- Right-hand main beam of a delivery drone: it ties two rotor arms to the frame and carries legs, batteries, cargo and parachute.
- Datum: middle of its upright outer face; y forward, z up, mm.
- Arm flanges on that face, centred at y ±268: M6 at y ±218, z ±10 and y ±320, z ±16; 4 mm dowel at ±218. Patterns turn 3.5° top forward (front), 1.3° top aft (rear). Each arm's cables and plugs pass inboard there.
- Crossbeams behind, y ±348: M5 at ±5, ±19.5 and a dowel 6 nearer the beam's end, turned 11° top aft.
- Arm clips, M4 pairs ±17 from y -94 and y 151, on lines that fall forward by 12.3° and 7.5°.
- Top, z 33, 15 inboard: M5 at 112 ±22, -238 ±22; M6 at 15, -125.
- Underside, z -33, same line: M6 at 319, 249, -276, -338; M5 at 188 ±23, -208 ±23; M4 at 222.
- Cable clips inside, M4: y 0, ±180, z -10.
- Each arm lifts 510 N, up to 470 beyond its flange lengthwise.
- Outdoors; 2,000 yearly.

Fixings come from the outer face, the top and the underside, and the screws of the arms (M6) and cable clips go in from inside, so a channel open toward the inside suits: every screw stays in reach. It is 66 mm high and 26 wide, with an 8 mm web and 7 mm flanges, thick enough to tap M6 directly.

An extrusion gives this section along the whole 728 mm. It is sawn, the web is milled and the holes are drilled in a jig. The alloy is 7075-T6, black anodised.

Each arm's cables need a way through the web, 78 x 46 mm with 8 mm corners. This is the weak place, with an M6 hole in the lower flange as well. The arm bends it by 510 N x 0.47 m = 240 N·m; over 8,400 mm³ that is 29 MPa, which is low for this alloy.

Arm and crossbeam screws pass through clearance holes, so the web is clamped between them. Reamed dowel holes place both. The cable way's edges on both faces of the web and the outer end edges have 0.4 mm chamfers. With a chamfer on the outer face alone, the sharp edges on the inside could cut the arm's power cables as they are pulled through or shake in flight.

The model, in CadQuery:

```python
"""Side beam right. x = 0 is the drone's middle plane; the brief's datum, on the outer face, lies at x = 185."""

import math
import cadquery as cq

CLEAR = {5: 5.5, 6: 6.6}
FRAME_AT, FRAME_SLOPE = (0, 35.5, 663), 11
BEAM_X, BEAM_HALF, BEAM_H, BEAM_W, BEAM_WEB, BEAM_FLANGE = 185, 364, 66, 26, 8, 7
BEAM_SCREW_X, BEAM_BREAK = 170, 0.4
PORT_L, PORT_H, PORT_R = 78, 46, 8  # cable way behind each fork
CLEAT_Y = (-180, 0, 180)
CLEAT_Z = -10
CROSS_Y = 348
CROSS_SCREWS = [(y, z) for y in (-5, 5) for z in (-19.5, 19.5)]  # through fork and beam, so an arm's moment goes straight into the crossbeam
CROSS_DOWEL = (6, 0)
FORK_DOWEL = (50, 0)
DOWEL_D = 4
ARMS = {"front": dict(way=1, root=268, lean=14.5, sweep=31, fork=56, tuck=6, hook=76),
        "rear": dict(way=-1, root=-268, lean=9.7, sweep=36.5, fork=71, tuck=4, hook=56)}
DIHEDRAL = 8.8
HINGE_Y = 40
FORK_SCREWS = [(-52, -16), (-52, 16), (50, -10), (50, 10)]  # along and across the beam
HOOK_SCREWS = [(0, -17), (0, 17)]
SKID_X = 243
SKID_Z = 17
SPLAY = 7
LEGS = {"front": dict(corner=409, lean=11, screws=(-26, 44)),
        "rear": dict(corner=-500, lean=19, screws=(-36, 26))}
BATTERY_Y = {"front": 152, "rear": -192}
GUIDE_SCREW_Y = 22
STAY_Y = 222
HANGER_Y = {"front": 210, "rear": -179}
CELL_PIN = 21
CELL_SCREW_Y = 23
CHUTE_SCREW_Y = (-125, 15)
X, Y, Z = cq.Vector(1, 0, 0), cq.Vector(0, 1, 0), cq.Vector(0, 0, 1)


def sin(a):
    return math.sin(math.radians(a))


def cos(a):
    return math.cos(math.radians(a))


def tan(a):
    return math.tan(math.radians(a))


def frame(origin, z, x):
    return cq.Location(cq.Plane(origin, x, z))


def shift(x, y, z):
    return cq.Location(cq.Vector(x, y, z))


def turn(axis, angle):
    return cq.Location(cq.Vector(0, 0, 0), axis, angle)


def spot(place, x, y, z):
    return cq.Vector(*(place * shift(x, y, z)).toTuple()[0])


def heading(place, x, y, z):
    return spot(place, x, y, z) - spot(place, 0, 0, 0)


def both(half):
    return -half, half


FRAME = shift(*FRAME_AT) * turn(X, -FRAME_SLOPE)


def root_frame(end):
    """The beam's outer face as the hinge sees it: x along the beam, z out of it."""
    a = ARMS[end]
    return frame(cq.Vector(-a["fork"], 0, 0), cq.Vector(cos(a["sweep"]), sin(a["sweep"]), 0), cq.Vector(-sin(a["sweep"]), cos(a["sweep"]), 0))


def hinge_frame(end):
    """Middle of the joint face: x outward, z along the pin, which stands on +y."""
    a = ARMS[end]
    root = shift(*spot(FRAME, BEAM_X, a["root"], 0).toTuple()) * turn(X, -a["lean"])
    return root * frame(cq.Vector(0, 0, 0), Z * -a["way"], cq.Vector(cos(a["sweep"]), a["way"] * sin(a["sweep"]), 0)) * shift(a["fork"], 0, 0)


def fold_angle(end):
    return 90 + ARMS[end]["sweep"] + ARMS[end]["tuck"]


def hook_centre(end):
    """On the folded tube's axis, square to the beam: x outward, y away from the beam's centre line."""
    folded = hinge_frame(end) * shift(0, HINGE_Y, 0) * turn(Z, fold_angle(end)) * shift(0, -HINGE_Y, 0) * turn(Y, DIHEDRAL)
    start, along, up = spot(folded, 0, 0, 0), heading(folded, 1, 0, 0), heading(FRAME, 0, 0, 1)
    across = along.cross(X).normalized()
    run = (cq.Vector(*FRAME_AT) + across * ARMS[end]["hook"] - start).dot(up) / along.dot(up)
    return frame(start + along * run, X.cross(across), X)


def hook_frame(end):
    """Square over the hook's foot on the beam."""
    return hook_centre(end) * shift(0, -ARMS[end]["hook"], 0)


def beam_z(y, above):
    """Height at y of the line that runs so far above the beams' centre line."""
    return FRAME_AT[2] - (y - FRAME_AT[1]) * tan(FRAME_SLOPE) + above / cos(FRAME_SLOPE)


def cross_end(end):
    """On the beam's outer face over a crossbeam: x toward the beam's end, z outward."""
    way = ARMS[end]["way"]
    return frame(spot(FRAME, BEAM_X, way * CROSS_Y, 0), X, Y * way)


def leg_y(end):
    """Where a leg's axis meets the beam's underside, along the beam."""
    leg = LEGS[end]
    # The plane of a landing loop: x along the skid, y up the legs.
    loop = frame(cq.Vector(SKID_X, 0, SKID_Z), cq.Vector(cos(SPLAY), 0, sin(SPLAY)), Y)
    corner, up = spot(loop, leg["corner"], 0, 0), heading(loop, -ARMS[end]["way"] * sin(leg["lean"]), cos(leg["lean"]), 0)
    normal = heading(FRAME, 0, 0, 1)
    run = (spot(FRAME, 0, 0, -BEAM_H / 2) - corner).dot(normal) / up.dot(normal)
    met = corner + up * run
    return spot(FRAME.inverse, *met.toTuple()).y


def battery_y(end):
    """The middle of a battery on the beam's top, along the beam."""
    y = BATTERY_Y[end]
    return spot(FRAME.inverse, 0, y, beam_z(y, BEAM_H / 2)).y


def cell_y(end):
    """A load cell's seat under the beam, with its pin plumb over the hanger."""
    y = HANGER_Y[end]
    return spot(FRAME.inverse, 0, y, beam_z(y, -BEAM_H / 2 - CELL_PIN)).y


def on_web(place, points):
    """Points of a frame on the outer face, as (y, z) of the beam."""
    spots = [spot(FRAME.inverse * place, *p) for p in points]
    return [(p.y, p.z) for p in spots]


def web_holes(points, d):
    return cq.Workplane("YZ", origin=(BEAM_X, 0, 0)).pushPoints(points).circle(d / 2).extrude(BEAM_WEB + 1, both=True)


def flange_holes(ys, d, z):
    return cq.Workplane("XY", origin=(BEAM_SCREW_X, 0, z)).pushPoints([(0, y) for y in ys]).circle(d / 2).extrude(BEAM_FLANGE + 1, both=True)


inner, web, top = BEAM_X - BEAM_W, BEAM_X - BEAM_WEB, BEAM_H / 2
half = [(BEAM_X, top), (inner, top), (inner, top - BEAM_FLANGE), (web, top - BEAM_FLANGE)]

beam = (
    cq.Workplane("XZ")
    .polyline(half + [(x, -z) for x, z in half[::-1]])
    .close()
    .extrude(BEAM_HALF, both=True)
)
beam = beam.edges("|Y").edges("<<X[1]").fillet(0.5)
beam = beam.edges("|Y and <X").fillet(1)
beam = beam.edges("|Y and >X").fillet(2)

beam = beam.cut(
    cq.Workplane("YZ", origin=(BEAM_X, 0, 0))
    .pushPoints([(a["root"], 0) for a in ARMS.values()])
    .rect(PORT_L, PORT_H)
    .extrude(BEAM_WEB + 1, both=True)
    .edges("|X")
    .fillet(PORT_R)
)
ports = [port for face in beam.faces("|X").vals() for port in face.innerWires()]  # on both faces of the web, to spare the cables
beam = beam.newObject([e for port in ports for e in port.Edges()]).chamfer(BEAM_BREAK)

for s in (1, -1):
    corner = [(BEAM_X + a, s * (BEAM_HALF + b)) for a, b in ((1, 1), (1, -1 - BEAM_BREAK), (-1 - BEAM_BREAK, 1))]
    beam = beam.cut(cq.Workplane("XY").polyline(corner).close().extrude(BEAM_H, both=True))

for end in ARMS:
    root, cross = hinge_frame(end) * root_frame(end), cross_end(end)
    # Two dowels in the beam place a fork; the outer one places the crossbeam too.
    dowels = on_web(cross, [(*CROSS_DOWEL, 0)]) + on_web(root, [(*FORK_DOWEL, 0)])
    beam = (
        beam.cut(web_holes(on_web(root, [(*p, 0) for p in FORK_SCREWS]), CLEAR[6]))
        .cut(web_holes(on_web(cross, [(*p, 0) for p in CROSS_SCREWS]), CLEAR[5]))
        .cut(web_holes(dowels, DOWEL_D))
        .cut(web_holes(on_web(hook_frame(end), [(0, *p) for p in HOOK_SCREWS]), 4))
        .cut(flange_holes([battery_y(end) + y for y in both(GUIDE_SCREW_Y)], 5, top))
        .cut(flange_holes([leg_y(end) + y for y in LEGS[end]["screws"]], 6, -top))
        .cut(flange_holes([cell_y(end) + y for y in both(CELL_SCREW_Y)], 5, -top))
    )

beam = (
    beam.cut(flange_holes([STAY_Y], 4, -top))
    .cut(web_holes([(y, CLEAT_Z) for y in CLEAT_Y], 4))
    .cut(flange_holes(CHUTE_SCREW_Y, 6, top))
)

result = beam
```
